Needed: the lift-off lid of a round charcoal grill, 50,000 a year, cheap and light.

Heights are from the bowl's rim, on which the lid rests by its own weight.

- The rim ends in a turned-down lip, 436 mm across and 6 mm deep. The lid must centre on it and close off the air.
- A handle stands on two feet, 31 mm wide, each held by an M4 screw 54 mm from the axis. Its arch is 36.5 mm high inside and 42 mm outside. It should stand out little above the lid.
- A rotary vent disc bears on a 58 mm circle round an M4 screw. It has three 14.5 mm holes at 18.5 mm radius, and its tab sweeps a 50 mm radius.
- Food reaches 63 mm above the rim in the middle. Grate handles reach 36 mm at 170 mm radius.
- Hot smoke and steam inside, rain outside.

A 0.5 mm DC01EK shell, drawn, restruck, trimmed and pierced, then enamelled, is light and stands both heat and rain.

A flat flange lies on the bowl's rim to close off the air. The skirt is 8 mm deep, so it covers the 6 mm lip, and its 439 mm bore leaves 1.5 mm each side for enamel and easy fitting.

The dome rises 104 mm. Its crown is pressed down to a flat ring at 86 mm for the handle's feet. The handle then tops out at 128 mm, only 24 mm above the dome, with 35 mm left for fingers.

Closed all round, the hollow would hold rain up to 18 mm deep, almost 0.3 litre, and spill it when the lid is lifted, hot if the fire is lit. A hole in the ring would drip rain on the food and let hot smoke out beside the hand. Instead, a groove is pressed square to the handle, from the flat ring out through the hollow's edge, on the side away from the vent. Its floor falls from 86 mm at the ring to 80 mm where it meets the shoulder, 151 mm from the axis. The rain runs off over the skirt, little more than a film stays on the ring, and the groove stays clear of the food. Its bottom is rounded to 80 mm radius, so its sides are no steeper than the hollow's, 41°. The tool rounds its edges to 5 mm, which the model leaves sharp.

With the crown taken, the vent goes on the shoulder, where the surface slopes 35°. Over the disc's 29 mm bearing radius the dome would fall away by almost 3 mm, so a flat, raised seat about 64 mm wide is pressed out. Its three holes match the disc's.

The model, in FreeCAD:

```python
"""Lid."""

import FreeCAD as App
import Part
from FreeCAD import Vector
from math import acos, cos, degrees, radians, sin, sqrt

M4_CLEAR = 4.5


def on_arc(arc, z):
    """The point (r, z) at height z on an arc (r and z of its centre, radius)."""
    return arc[0] + sqrt(arc[2] ** 2 - (z - arc[1]) ** 2), z


def normal_to(arc, z, azimuth):
    """A frame on the surface that the arc sweeps: z points out of it, x runs downhill."""
    tilt = degrees(acos((z - arc[1]) / arc[2]))
    turn = App.Placement(Vector(0, 0, 0), App.Rotation(Vector(0, 0, 1), azimuth))
    return turn * App.Placement(Vector(on_arc(arc, z)[0], 0, z), App.Rotation(Vector(0, 1, 0), tilt))


SHELL_T = 0.5
DOME = (68, -40, 146)
LID_R, SKIRT_H = 220, 8
HOLLOW_Z = 86  # flat ring in the lid's hollow, under the handle's feet
# r, z, corner radius, and a point on the way to the next corner if an arc leads there
LID_PROFILE = [(-10, 87.5, 0, None), (42, 87.5, 4, None), (45, HOLLOW_Z, 4, None), (63, HOLLOW_Z, 10, None),
               (*on_arc(DOME, 105), 20, on_arc(DOME, 50)), (*on_arc(DOME, SHELL_T), 3, None),
               (LID_R, SHELL_T, 2.5, None), (LID_R, -25, 0, None), (-10, -25, 0, None)]
VENT_D = 68
VENT_HOLE_D, VENT_HOLE_R = 14.5, 18.5
VENT_SEAT = normal_to(DOME, 80, 208) * App.Placement(Vector(0, 0, 0.5), App.Rotation())
ARCH_SCREW_X = 54
# Groove that drains the hollow. The tool rounds its edges to 5 mm; they are drawn sharp
GROOVE_R, GROOVE_L = 80, 120
# y, z of its floor, which starts just above the flat ring and dips into it 4 mm further out
GROOVE_FROM, GROOVE_TO = (50, HOLLOW_Z + 0.25), on_arc(DOME, 80)


def form(profile, inset=0):
    """The body of revolution over which a sheet is drawn: its outer face, or with inset its inner one."""
    outline = []
    for a, b in zip(profile, profile[1:] + profile[:1]):
        start, end = Vector(a[0], 0, a[1]), Vector(b[0], 0, b[1])
        if a[3]:
            outline.append(Part.Arc(start, Vector(a[3][0], 0, a[3][1]), end).toShape())
        else:
            outline.append(Part.LineSegment(start, end).toShape())

    # the corners are rounded on a slab 1 mm thick, whose face at y = 0 is the section
    slab = Part.Face(Part.Wire(outline)).extrude(Vector(0, 1, 0))
    for r, z, radius, _ in profile:
        if radius:
            middle = Vector(r, 0.5, z)
            corner = min(slab.Edges, key=lambda e: (e.CenterOfMass - middle).Length)
            slab = slab.makeFillet(radius, [corner])
    wire = min(slab.Faces, key=lambda f: f.CenterOfMass.y).OuterWire
    if inset:
        wire = wire.makeOffset2D(-inset)

    # the half of the section beyond the axis is folded onto it
    edges = []
    for edge in wire.Edges:
        halfway = edge.valueAt((edge.FirstParameter + edge.LastParameter) / 2)
        start, middle, end = (Vector(max(p.x, 0), 0, p.z)
                              for p in (edge.Vertexes[0].Point, halfway, edge.Vertexes[-1].Point))
        if edge.Curve.TypeId == "Part::GeomLine":
            edges.append(Part.LineSegment(start, end).toShape())
        else:
            edges.append(Part.Arc(start, middle, end).toShape())
    half = Part.Face(Part.Wire(Part.sortEdges(edges)[0]))
    return half.revolve(Vector(0, 0, 0), Vector(0, 0, 1), 360)


def seated(body, places, radius, inset):
    """The body with a flat round seat pressed out at each place."""
    seat = form([(-10, 0, 0, None), (radius, 0, 2.5, None), (radius + 12, -12, 0, None), (-10, -12, 0, None)], inset)
    for place in places:
        seat.Placement = place
        body = body.fuse(seat)
    # only the seams between seat and dome are neither straight nor round
    seams = [e for e in body.Edges if e.Curve.TypeId not in ("Part::GeomLine", "Part::GeomCircle")]
    return body.makeFillet(2 + inset, seams)


def groove(inset):
    """What the groove takes off the body: a cylinder whose lowest line is the groove's floor."""
    start, end = Vector(0, *GROOVE_FROM), Vector(0, *GROOVE_TO)
    along = (end - start).normalize()
    centre = start + Vector(1, 0, 0).cross(along) * GROOVE_R
    return Part.makeCylinder(GROOVE_R + inset, GROOVE_L, centre, along)


def lid_form(inset=0):
    return seated(form(LID_PROFILE, inset), [VENT_SEAT], VENT_D / 2 - 1, inset).cut(groove(inset))


below_skirt = Part.makeCylinder(LID_R + 5, 20, Vector(0, 0, -SKIRT_H - 20))
vent_axis = VENT_SEAT.Rotation.multVec(Vector(0, 0, 1))
vent_screw = Part.makeCylinder(M4_CLEAR / 2, 4, VENT_SEAT.multVec(Vector(0, 0, -2)), vent_axis)
vent_holes = []
for angle in (0, 120, 240):
    x, y = VENT_HOLE_R * cos(radians(angle)), VENT_HOLE_R * sin(radians(angle))
    vent_holes.append(Part.makeCylinder(VENT_HOLE_D / 2, 4, VENT_SEAT.multVec(Vector(x, y, -2)), vent_axis))
arch_screws = [Part.makeCylinder(M4_CLEAR / 2, 4, Vector(x, 0, HOLLOW_Z - 2)) for x in (ARCH_SCREW_X, -ARCH_SCREW_X)]

lid = lid_form().cut(lid_form(SHELL_T)).cut(below_skirt)
for hole in [vent_screw] + vent_holes + arch_screws:
    lid = lid.cut(hole)

result = lid
Part.show(result)
```
